Inside the knob that locks a pump's shoe, a sprung pin must press the shoe up and slip over its edge when the knob is turned. Measured from the knob's axis, a spring of 6.5 mm outside diameter ends at 6.7 mm and pushes outward with 33 N. The pin runs in anodised aluminium, in a 6.8 mm bore up to 9 mm, then in a 5.0 mm bore that ends at 15 mm. The shoe's seat is a shallow V with flanks of 10°, its bottom 18.2 mm from the axis, in hard-anodised aluminium. Turning the knob loads the pin's end sideways with up to 32 N if the grease is gone. It must not fall out when the shoe is open. One per pump, 100 a year.

The pin slides on anodised aluminium at its nose and in its bore, so it is acetal, which runs well on that surface and does not wear it. It is round about one axis, so it is turned from bar.

The stem is 4.9 mm in diameter, with 0.1 mm of play in its bore. A full half-round nose touches both flanks of the V and rides up either one. The overall length of 11.46 mm puts the nose into the V just as the spring reaches its fitted length.

A collar, 6.7 mm in diameter and 2 mm thick, gives the spring its seat. With the shoe closed it stops 0.3 mm short of the step in the bore, so the force goes to the shoe. With the shoe open, that step holds the pin in.

The nose stands 3.2 mm out of the knob. At 32 N sideways the stem bends under 32 x 3.2 / 11.6 = 9 MPa, which acetal bears easily.

The model, in OpenSCAD:

```openscad
// Clamp plunger. z = 0 is the collar's spring face, 6.7 mm from the knob's axis; the nose points to +z.
// WEB_R, KNOB_DROP and SADDLE_Y (the bottom of the shoe's V) count from the axis of the pump's rotor.

$fn = 96;

WEB_R = 38.5;
KNOB_DROP = 57;
SADDLE_Y = -WEB_R - 0.3;
SADDLE_SLOPE = 10;
PLUNGER_D = 4.9;
PLUNGER_FOOT = 6.7;
PLUNGER_L = round(100 * (KNOB_DROP + SADDLE_Y - PLUNGER_FOOT
    - PLUNGER_D / 2 * (1 / cos(SADDLE_SLOPE) - 1))) / 100;  // it seats in the saddle
PLUNGER_COLLAR = [6.7, 2];  // diameter, height

module plunger() {
    rotate_extrude() {
        square([PLUNGER_D / 2, PLUNGER_L - PLUNGER_D / 2]);
        translate([0, PLUNGER_L - PLUNGER_D / 2])
            intersection() {
                circle(d = PLUNGER_D);
                square(PLUNGER_D);
            }
        square([PLUNGER_COLLAR[0] / 2, PLUNGER_COLLAR[1]]);
    }
}

plunger();
```
